Two of these stand side by side on the gearbox of a robot vacuum cleaner, 12 mm apart, and turn its two side brushes in opposite senses at equal speed, each through a round rubber belt of 1.2 mm to a pulley of 18 mm pitch diameter that must turn 2.25 times slower. One is fixed on a driven, knurled steel shaft of 2.0 mm with a shoulder at its foot, and the other runs free on a 1.8 mm steel pin whose head, 3.8 across, stands 6.5 mm above the part's lower face; the belt's middle lies 4.4 mm above that face. Each turns at about 440 rpm and gives its belt 1.8 mN m, in the robot's dust, and 200,000 are needed a year, preferably of one kind.

One shape should serve both places, so gear and pulley are one moulding and the bore does two jobs. At 1.98 mm it presses on the 2.0 mm shaft and runs with 0.18 mm of clearance on the 1.8 mm pin. Acetal suits both, as it slides dry on steel.

For 12 mm between equal gears I take 24 teeth of module 0.5, 2.5 mm wide. At 1.8 mN m the tooth force is 1.8 / 6 = 0.3 N, so acetal against acetal is acceptable here.

The belt needs 18 / 2.25 = 8 mm of pitch diameter. Its groove is a 60 degree V in a rim 10 mm across and 3.8 high, which puts the belt's middle at 4.4 mm. The belt wedges into the V, yet can slip if a brush jams.

Overall height is 6.3 mm, which leaves 0.2 mm under the pin's head. A ring-shaped recess in the lower face thins the gear. Two slides in the mould form the groove.

CAD program (CadQuery, mm):

```python
"""Geared pulley. Heights are from the floor under the robot, so the part's lower face lies at z = 37.4."""

import math
import cadquery as cq

SIDES = (-1, 1)
PRESS = 0.04  # usual interference of a hub on its shaft; this bore takes half of it, and the driven shaft is knurled as well
LEAD_IN = 0.3
SHAFT_D = 2
MODULE, PRESSURE_ANGLE, BACKLASH = 0.5, 20, 0.04
PULLEY_TEETH = 24
TWIN_Z = 37.4
BELT_D = 1.2
SMALL_PULLEY = 8
PULLEY_W = 3.8
TWIN_GEAR_W = 2.5
BELT_Z = TWIN_Z + TWIN_GEAR_W + PULLEY_W / 2


def polar(radius, angle):
    return radius * math.cos(math.radians(angle)), radius * math.sin(math.radians(angle))


def tooth_half_angle(teeth, radius):
    """Half of the angle that an involute tooth fills at a radius."""
    pressure = math.radians(PRESSURE_ANGLE)
    at = math.acos(min(MODULE * teeth / 2 * math.cos(pressure) / radius, 1))
    thickness = math.pi / 2 - BACKLASH / MODULE
    return math.degrees(thickness / teeth + math.tan(pressure) - pressure - math.tan(at) + at)


def gear(teeth, z):
    """A spur gear's outline at height z with a tooth on +x."""
    pitch = MODULE * teeth / 2
    root, tip = pitch - 1.25 * MODULE, pitch + MODULE
    flank = [(r, tooth_half_angle(teeth, r)) for r in (root, pitch, tip)]
    outline = cq.Workplane("XY", origin=(0, 0, z)).moveTo(*polar(root, -flank[0][1]))
    for k in range(teeth):
        middle = 360 * k / teeth
        rising, falling = ([polar(r, middle + side * half) for r, half in flank] for side in SIDES)
        if k > 0:
            outline = outline.lineTo(*rising[0])
        outline = (
            outline.threePointArc(rising[1], rising[2])
            .lineTo(*falling[2])
            .threePointArc(falling[1], falling[0])
        )
    return outline.close()


def belt_rim(pitch_d, z):
    """Revolves a pulley with a 60 degree groove whose middle is at height z."""
    r, edge = pitch_d / 2, PULLEY_W / 2
    groove = [(r + rise_by, (rise_by + BELT_D) * math.tan(math.radians(30))) for rise_by in (1, -0.7)]
    half = [(0, edge), (r + 1, edge), *groove]
    profile = [(x, z - h) for x, h in half] + [(x, z + h) for x, h in reversed(half)]
    return cq.Workplane("XZ").polyline(profile).close().revolve(360, (0, 0, 0), (0, 1, 0))


bore_d = SHAFT_D - PRESS / 2

pulley = (
    gear(PULLEY_TEETH, TWIN_Z)
    .extrude(TWIN_GEAR_W)
    .union(belt_rim(SMALL_PULLEY, BELT_Z))
    # shaft bore with a lead-in at its mouth
    .faces("<Z")
    .workplane(origin=(0, 0, TWIN_Z))
    .cskHole(bore_d, bore_d + 2 * LEAD_IN, 90)
    # ring-shaped recess in the gear's lower face
    .faces("<Z")
    .workplane(origin=(0, 0, TWIN_Z))
    .circle(9 / 2)
    .circle(5 / 2)
    .cutBlind(-TWIN_GEAR_W / 2)
)

result = pulley
```
